We need a cover for the electronics on top of a spraying drone's hub. It keeps rain and chemical spray off them and must let radio signals through.

Datum: the cover's centre on the flat deck, y to the rear. Six M3 threaded posts end under the deck on a 232 mm circle, at 30°, 90° and so on from the x axis. A foam ring, 218 mm inside and 242 mm outside, lies on the deck and is 1.4 mm thick when squeezed.

Inside are a flight controller, 40 x 54 mm and 30 mm high, centred at y = -20, with leads that arch to about 46 mm, and a fuse with two studs 18 mm high at x = ±15, y = 70.

Two mast feet, 22 mm across, stand at x = ±58, y = -122. Antennas overhang from 168 mm up. It lives outdoors in sun and wet, at 0 to 30 °C. 200 a year.

The cover has to be light, weatherproof and transparent to radio. ASA stands sunlight better than ABS does. At 200 a year, vacuum forming over one male tool is cheaper than an injection mould.

The shape is almost a hemisphere, 110 mm in outside radius and 107 mm high. Its double curve stiffens a 1.7 mm wall without ribs. The sphere's centre lies 3 mm below the brim's underside, so the wall leans inward all the way up and comes off the tool without an undercut.

The flat brim is 242 mm across and covers the foam ring. Its edge, at 121 mm radius, stays 3 mm clear of the mast feet. It is 1.25 mm thick, because the sheet draws thinner there than on the crown. A small radius joins it to the wall.

After forming, a router trims the brim and six 3.4 mm holes are drilled on the 232 mm circle for the M3 screws.

The part in FreeCAD (millimetres):

```python
"""Dome. z = 0 is the brim's underside, 1.4 mm above the deck."""

import math

import FreeCAD as App
import Part
from FreeCAD import Vector

CLEAR = {3: 3.4, 4: 4.5}
SPACER_R = 116
DOME_R = 110
DOME_H = 107
DOME_WALL = 1.7
DOME_BRIM = 1.25
DOME_RIM = 121


def dome_form(wall, brim=0):
    """The dome's outline from its top to the rim, that far outside its tool."""
    up = Vector(0, 0, 1)
    radius = DOME_R - DOME_WALL + wall
    fillet = 4 - wall / 2
    centre = Vector(0, 0, DOME_H - DOME_R)

    # The fillet touches the sphere from outside and the brim from above
    z = brim + fillet
    x = math.sqrt((radius + fillet) ** 2 - (z - centre.z) ** 2)
    fillet_centre = Vector(x, 0, z)
    outward = (fillet_centre - centre).normalize()
    halfway = (outward + up).normalize()

    top = centre + up * radius
    tangent = centre + outward * radius
    foot = Vector(x, 0, brim)
    return [
        Part.Arc(top, centre + halfway * radius, tangent).toShape(),
        Part.Arc(tangent, fillet_centre - halfway * fillet, foot).toShape(),
        Part.makeLine(foot, Vector(DOME_RIM, 0, brim)),
    ]


outside, inside = dome_form(DOME_WALL, DOME_BRIM), dome_form(0)
rim = Part.makeLine(Vector(DOME_RIM, 0, DOME_BRIM), Vector(DOME_RIM, 0, 0))
axis = Part.makeLine(Vector(0, 0, DOME_H - DOME_WALL), Vector(0, 0, DOME_H))
section = Part.Wire(outside + [rim] + inside[::-1] + [axis])
dome = Part.Face(section).revolve(Vector(0, 0, 0), Vector(0, 0, 1), 360)

holes = []
for i in range(6):
    angle = math.radians(30 + 60 * i)
    base = Vector(SPACER_R * math.cos(angle), SPACER_R * math.sin(angle), -2 * DOME_WALL)
    holes.append(Part.makeCylinder(CLEAR[3] / 2, 4 * DOME_WALL, base))

result = dome.cut(holes)
Part.show(result)
```
